- The part is the nose of a push rod on a toy robot's belly. When the 150 g toy falls forward from standing, the nose meets the floor first and pushes the rod in.
- Rod: 2.4 mm round. Extended, its end stands 6.16 mm beyond the mouth of a guide tube.
- Guide tube: bore 2.6 mm, about 5 mm outside.
- After 1.25 mm of travel the nose itself must land on the tube, so that the fall doesn't load the mechanism behind the rod.
- The chest cover goes on first, over the tube, which it clears with a round notch at most 6.9 mm across, open below. The child then fits the nose by hand, without glue. The toy's back is still open at that point. Without the nose, the rod can slide in 1.38 mm before the mechanism behind it is at its stop.
- The floor may meet it at any angle.
- A household rubber band can be looped onto it.
- 60,000 a year, indoors.

A ball meets the floor alike at any angle, so the tip is a 7.3 mm ball, moulded in ABS. It is wider than the 6.9 mm notch in the chest, which is why it goes on after the chest.

Its centre lies 1.5 mm behind the rod's end. The ball then touches the rim of the 2.6 mm bore after 1.25 mm of travel. It lands on nearly a full ring however it is turned, and the tube takes the fall.

The hole is six-sided, 2.33 mm across its flats, and grips the 2.4 mm rod over about 5 mm. The flats yield a little, so a child's push is enough. Normal moulding spread, ±0.05 mm on each part, could use up the whole 0.07 mm of grip, so the hole is held to ±0.025 mm and the same is asked of the rod's designer, which leaves 0.02 to 0.12 mm. While the ball is pushed on, a small screwdriver through the open back must hold the rod out, and the building instructions must show it. That brings the ball home 1.25 mm clear of the tube. Otherwise the rod slides in 1.38 mm, the ball meets the tube 0.13 mm before it is home, and a fall still loads the mechanism. Beyond the rod's end 2.15 mm of solid plastic takes the blow.

A small post, 1.6 by 1.8 mm, stands 2.6 mm out of the ball, down and to one side, for the rubber band. The mould parts on the ball's equator, with the hole's pin in the core.

The model, in CadQuery:

```python
"""Belly tip. The origin is the ball's middle; the rod comes in from +Y, and +Z is up."""

import math
import cadquery as cq

GRIP = 0.07  # across the flats; the hole is held within 0.025 either way, and the rod must be too

STALK_D = 2.4
BELLY_BALL_D = 7.3


def socket_y(at, y0, y1, d, grip=GRIP):
    """A six-sided hole from y0 down to y1 for a peg of that diameter: its flats give way as crush ribs do."""
    return (
        cq.Workplane("XZ", origin=(at[0], y0, at[1]))
        .polygon(6, (d - grip) / math.cos(math.radians(30)))
        .extrude(y0 - y1)
    )


# post for the rubber band
post = (
    cq.Workplane("XY")
    .box(3.6, 1.6, 1.8)
    .translate((BELLY_BALL_D / 2 + 0.8, 0, 0))
    .rotate((0, 0, 0), (0, 1, 0), 135)
)

tip = (
    cq.Workplane("XY")
    .sphere(BELLY_BALL_D / 2)
    .rotate((0, 0, 0), (1, 0, 0), 90)
    .union(post)
    # Fitting: hold the rod out from behind, or the ball meets the tube 0.13 before the rod's end meets this hole's floor
    .cut(socket_y((0, 0), 5, -1.5, STALK_D))
)

result = tip
```
